The bottom member of a bed's padded footboard ties its ribs together and stands on two feet. Datum: the finished footboard's lower rear edge at mid-width; x across, y forward, z up, in mm.

1. A 1 mm cover wraps the underside and back. The core ends at x ±830.
2. Six ribs, 12 thick, stand on it at z 23, at x ±160, ±477 and ±824. Each takes a 3.5 countersunk screw from below at y 60.
3. A 6 mm bent plywood skin is glued along its front. The skin's outer face is an arc of R217 about y -88, z 94.
4. Foot bolts, M8, enter from below at x ±806, y 60, and need steel threads.
5. Trim is screwed on from below with 3.5 x 16 screws at x ±437 and ±517, y 79.
6. Each foot pushes up with as much as 1,600 N.
7. Yearly need: 5,000.

One section serves the whole length, so this is a pine moulding, sawn to 1,660 mm and drilled in a jig. It is 22 mm thick, from the cover to the ribs, and about 109 mm wide on top.

The front follows the skin's arc, with a 6 mm rebate that seats the skin's lower edge and gives it a glue face. Below the rebate the front corner is rounded to 9 mm, for the cover to turn round.

The foot is only 18 mm from the end rib's centre, so 1,600 N bends the wood by 28,800 N·mm. That is under 4 N/mm² beside the hole. The foot holes are 10 mm, for tee nuts pressed in from above. The rib screws get 4 mm countersunk holes, and the trim screws 2.5 mm pilots 18 mm deep, which stop short of the top.

The part in OpenSCAD (millimetres):

```openscad
// Footboard base. The origin is the brief's datum, but y runs to the rear here: the brief's y 60 is -60.

$fn = 96;

SIDE_X = 770;  // inner faces of rails and posts
END_Y = 1020;  // the rails' ends
COVER = 1;  // faux leather, a PU-coated fabric
BATTEN = 22;
TEE_NUT_HOLE = 10;
SCREW_HEAD = 7;
SCREW_HOLE = 4;
SCREW_PILOT = 2.5;
SHORT_PILOT = 18;
FOOT_X = 806;
BOARD_FOOT_Y = -1080;
RAIL_T = 72;
RAIL_R = 10;
RAIL_FOAM = 10;
BAND_X0 = 414;
BAND_X1 = 540;
BAND_X = (BAND_X0 + BAND_X1) / 2;
BAND_LIP = 30;
BAND_SCREW_PITCH = 80;
BAND_SCREW_END = 7;
PAD = 12;
SKIN = 6;
RIB_T = 12;
RIB_XS = [160, 477];
BASE_Z = COVER + BATTEN;

HEIGHT = 272;
TOP = 14;
// the two bends of the front, with a straight of PAD between them
UPPER_R = 105;
LOWER_R = 230;
BEND = 60;
CORE = 2 * (SIDE_X + RAIL_T - 2 * COVER - RAIL_FOAM);
BASE_SCREW_Y = BOARD_FOOT_Y + END_Y;
RIBS = [for (x = concat(RIB_XS, [(CORE - RIB_T) / 2]), side = [1, -1]) side * x];

ARC_STEPS = 24;
EPS = 0.01;

// The point at this angle on a circle in the section.
function polar(centre, radius, angle) = centre + radius * [cos(angle), sin(angle)];

function arc(centre, radius, from, to) =
    [for (i = [0:ARC_STEPS]) polar(centre, radius, from + (to - from) * i / ARC_STEPS)];

// centre of the front's lower bend
bend = polar(
    polar([-TOP, HEIGHT - UPPER_R], UPPER_R - LOWER_R, 90 + BEND),
    PAD, 180 + BEND
);

core_r = LOWER_R - COVER - PAD;
skin_r = core_r - SKIN;
edge_r = RAIL_R - COVER;

// the rounding at the bottom of the front
edge_angle = 180 + asin((bend[1] - RAIL_R) / (core_r - edge_r));
edge = polar(bend, core_r - edge_r, edge_angle);
top_angle = 180 + asin((bend[1] - BASE_Z) / skin_r);

lip_end = edge[0] + BAND_LIP;  // where the band ends under the board

// the section, with a rebate for the skin's edge
module section() {
    polygon(concat(
        [[-COVER, COVER]],
        arc(edge, edge_r, 270, edge_angle),
        arc(bend, skin_r, edge_angle, top_angle),
        [[-COVER, BASE_Z]]
    ));
}

// a hole up from the underside
module hole(d, depth = BATTEN + EPS) {
    translate([0, 0, -EPS])
        cylinder(d = d, h = depth + EPS);
}

module countersunk_hole() {
    hole(SCREW_HOLE);
    translate([0, 0, -EPS])
        cylinder(r1 = SCREW_HEAD / 2 + EPS, r2 = 0, h = SCREW_HEAD / 2 + EPS);
}

module base() {
    difference() {
        rotate([90, 0, 90])
            linear_extrude(height = CORE, center = true)
                section();

        // the underside
        translate([0, 0, COVER]) {
            for (x = RIBS)
                translate([x, BASE_SCREW_Y, 0])
                    countersunk_hole();

            for (x = [BAND_X, -BAND_X], side = [1, -1])
                translate([x + side * BAND_SCREW_PITCH / 2, lip_end - BAND_SCREW_END, 0])
                    hole(SCREW_PILOT, SHORT_PILOT);

            for (side = [1, -1])
                translate([side * FOOT_X, BASE_SCREW_Y, 0])
                    hole(TEE_NUT_HOLE);
        }
    }
}

base();
```
